A tailstock's centre is pushed and drawn back by a hand knob through this part.

Datum: the rear face of the tailstock block, which has an M10 thread running 47 mm deep. The centre lies parallel, 20 mm above the thread's axis, and is 18 mm in diameter. It has a notch in its underside, 5.15 mm wide, with its flat 5.5 mm below the centre's own axis. Drawn back, the notch's front wall is 21 mm behind the datum, and the centre's rear end 31 mm behind it. The notch moves forward 20 mm.

The knob has an 8 mm bore 16 mm long, is 28 mm across, and is held by a 3 mm cross pin at half its length. The push is 500 N. Chips and coolant are about. 1,500 needed yearly.

A collar running in the notch makes the centre follow the screw both ways. It is 28 mm across, so it reaches 3 mm into the 18 mm centre and stays 0.5 mm off the notch's flat. It is 5 mm thick in a 5.15 mm notch.

The push acts off the screw's axis, about 12.5 mm up. At the 7.7 mm relief groove before the collar, 500 N × 12.5 mm gives about 140 MPa of bending plus 11 MPa direct, which free-cutting bar carries.

The M10 part is 45 mm long. Drawn back, 24 mm is still in the block; fully forward, the collar stops 1 mm short of it. Behind the collar a 12 mm neck passes under the centre, and the knob's 7.97 mm seat starts 2 mm beyond the centre's end, because the knob would foul it. A 3 mm hole takes the pin. It is all turned from bar, with the hole drilled across.

The model, in OpenSCAD:

```openscad
// Feed screw, drawn back. Z runs rearward along its axis; the block's rear face, the datum, is at z = 29.

$fn = 96;

PLAY = 0.03;
ROLL_PIN = 3;
FEED_TIP = 5;
FEED_D = 10;
COLLAR_Y = 50;
COLLAR_D = 28;
COLLAR_T = 5;
SHOULDER_D = 12;
KNOB_Y = 62;
KNOB_L = 16;
KNOB_BORE = 8;

RELIEF_D = 7.7;
RELIEF_W = 3.15;

// Each point is [diameter, z] or [diameter, z, chamfer]
FEED_SCREW = [
    [0, FEED_TIP],
    [FEED_D, FEED_TIP, 1],
    [FEED_D, COLLAR_Y - RELIEF_W],
    [RELIEF_D, COLLAR_Y - RELIEF_W],
    [RELIEF_D, COLLAR_Y],
    [COLLAR_D, COLLAR_Y, 0.4],
    [COLLAR_D, COLLAR_Y + COLLAR_T, 0.4],
    [SHOULDER_D, COLLAR_Y + COLLAR_T],
    [SHOULDER_D, KNOB_Y],
    [KNOB_BORE - PLAY, KNOB_Y],
    [KNOB_BORE - PLAY, KNOB_Y + KNOB_L, 0.5],
    [0, KNOB_Y + KNOB_L]
];

function point(p) = [p[0] / 2, p[1]];
function toward(a, b, size) = a + size * (b - a) / norm(b - a);

// Half section, with two points in place of each chamfered corner
function section(profile) = [
    for (i = [0 : len(profile) - 1])
        let (p = profile[i])
        for (q = len(p) > 2
                ? [toward(point(p), point(profile[i - 1]), p[2]),
                   toward(point(p), point(profile[i + 1]), p[2])]
                : [point(p)])
            q
];

module turned(profile) {
    rotate_extrude()
        polygon(section(profile));
}

module cross_hole(d, z) {
    translate([d / 2, 0, z])
        rotate([0, -90, 0])
            cylinder(d = ROLL_PIN, h = d + 1);
}

difference() {
    turned(FEED_SCREW);
    cross_hole(KNOB_BORE, KNOB_Y + KNOB_L / 2);
}
```
